Each sprayer has a spray wand clamped to its carrying handle. Two round bars are gripped, the handle and the wand, both 22 mm in diameter, and your part is the loose half of the clamp on each.

From the bar's centre: a silicone liner 2 mm thick and 22 mm wide lies round the bar and should be squeezed by about a tenth. The fixed half is 20 mm wide along the bar and ends 0.5 mm short of the centre plane. It has 3.4 mm holes at ±22 mm for M3 screws, 16 mm long, one of them a wing screw tightened by hand to about 200 N. Their nuts, 5.5 mm across flats and 2.4 mm high, lie on your part at the handle and on the fixed half at the wand.

A knock of 10 N on the wand's bent tip, 53 mm off its axis, must not turn it. Disinfectant drips on it. Four per robot make 1,200 a year.

The liner does the gripping, so the bore follows from it. At 25.6 mm it leaves 1.8 mm round a 22 mm bar for a liner 2 mm thick, a squeeze of a tenth.

A knock gives 10 × 0.053 = 0.53 N m, or 48 N at the bar's surface. With silicone's friction near 0.7 that needs about 70 N of pressure, far less than two screws give.

The cap is a half ring, 4.5 mm thick and 20 mm wide, with a flat ear on each side. It stops 0.5 mm short of the centre plane, like the other half, so 1 mm stays open and the screws always press on the liner. The ears are 5.5 mm thick. The ring bends most where it leaves them, some 8 mm from the screw: 200 N × 8 mm on a section of 20 × 4.5 mm gives about 24 MPa, half of what PA12 bears.

Were both ears plain, the wing screw's nut at the handle would turn with it unless a spanner held it. So one ear has a hexagonal pocket round its hole, 5.8 mm across flats and 2 mm deep in the outer face, which leaves 3.5 mm under the nut. At the wand that ear goes to the plain screw, whose 5.5 mm head fits the pocket. The wing screw's nut lies there on the fixed half, whose ears are both plain, so its designer is asked for the same pocket in one of them; at the handle it takes the plain screw's head.

It is printed from nylon powder and dyed black. PA12 stands up to the drips, and so small a piece prints cheaply in quantity without a mould.

The model, in OpenSCAD:

```openscad
// Clamp cap.

$fn = 96;

eps = 0.01;

CLEAR_3 = 3.4;
GRIP_D = 22;
SIDES = [1, -1];

CLAMP_BORE = GRIP_D + 3.6;
CLAMP_W = 20;
CLAMP_EAR = 22;

module half_ring() {
    difference() {
        rotate([90, 0, 0])
            linear_extrude(CLAMP_W, center = true)
                intersection() {
                    union() {
                        circle(CLAMP_BORE / 2 + 4.5);
                        offset(r = 2)
                            square([2 * CLAMP_EAR + 6, 8], center = true);
                    }
                    translate([-40, 0.5])
                        square([80, 39.5]);
                }
        for (s = SIDES)
            translate([s * CLAMP_EAR, 0, -2])
                cylinder(d = CLEAR_3, h = 10);
    }
}

difference() {
    half_ring();
    rotate([90, 0, 0])
        cylinder(d = CLAMP_BORE, h = CLAMP_W + 2 * eps, center = true);
    // holds the wing screw's nut at the handle, and takes the plain screw's head at the wand
    translate([CLAMP_EAR, 0, 4])
        cylinder(r = 2.9 / cos(30), h = 2 + eps, $fn = 6);
}
```
